CO2 enters an incubator's chamber through this short duct in its rear wall. Depths are measured from the case's front face.

- The chamber's rear wall has its inner face at 565 mm and a 6.5 mm hole. The joint must be gas-tight.
- In front of the wall, between 536 and 565 mm, air flows down a duct. The gas must enter that stream, and water running down the wall should not get into the opening.
- Behind the wall, insulation with a 7.5 mm bore ends at 625 mm.
- A silicone hose, 5 mm bore and 8 mm outside, is pushed on from behind and needs at least 15 mm of grip. The case ends at 660 mm; a cover behind it leaves the hose room to turn, up to 728 mm.
- Supply: 0.1 MPa, through a valve with a 0.6 mm orifice.
- Humid air at 37 °C for weeks; 180 °C when sterilising, with the air round the hose at about 40 °C.
- 1,000 pieces a year.

Plain stock tube is enough: 304 stainless, 6.35 mm outside with a 0.9 mm wall, sawn to 90 mm. It bears the damp and the 180 °C, can be welded into the 6.5 mm hole, and is electropolished with the chamber.

It starts 10 mm inside the rear wall. There the gas meets moving air, and water running down the wall passes round the stub instead of into it. The duct's front is still 19 mm away, so the outlet is free.

At the other end 20 mm stands clear of the insulation for the hose, whose 5 mm bore stretches by about a quarter to grip it.

The bore is 4.55 mm. Its area is some 57 times that of the valve's orifice, so the tube does not throttle the flow.

Little heat reaches the hose: 15.4 mm² of steel over the 59 mm to the insulation's rear face passes at most 15.4e-6 x 16 x 140 / 0.059 = 0.6 W, or 0.0042 W/K. The stub still gets hot, for the 20 mm of hose on it, stretched to 8.9 mm outside, sheds only some 10 x 3.14 x 0.0089 x 0.02 = 0.0056 W/K to air at 40 °C. It settles near 40 + 140 x 0.0042 / 0.0098 = 100 °C, which silicone bears.

The model, in build123d:

```python
"""Gas tube. z = 0 is its front end, 555 mm behind the case's front face; z runs to the rear."""

from build123d import *

CD = 570
NOSE = 5
BACK = CD - NOSE
TUBE_D = 6.35
TUBE_WALL = 0.9
WOOL = 50
JACKET_Y = 575
LEAD_END = JACKET_Y + WOOL + 5


def turned(outline, bore=0):
    with BuildPart() as p:
        with BuildSketch(Plane.XZ):
            Polygon((bore / 2, outline[0][1]), *outline, (bore / 2, outline[-1][1]), align=None)
        revolve(axis=Axis.Z)
    return p.part


d = TUBE_D
bore = TUBE_D - 2 * TUBE_WALL
length = LEAD_END + 25 - BACK

result = turned([(d / 2, 0), (d / 2, length)], bore)
```
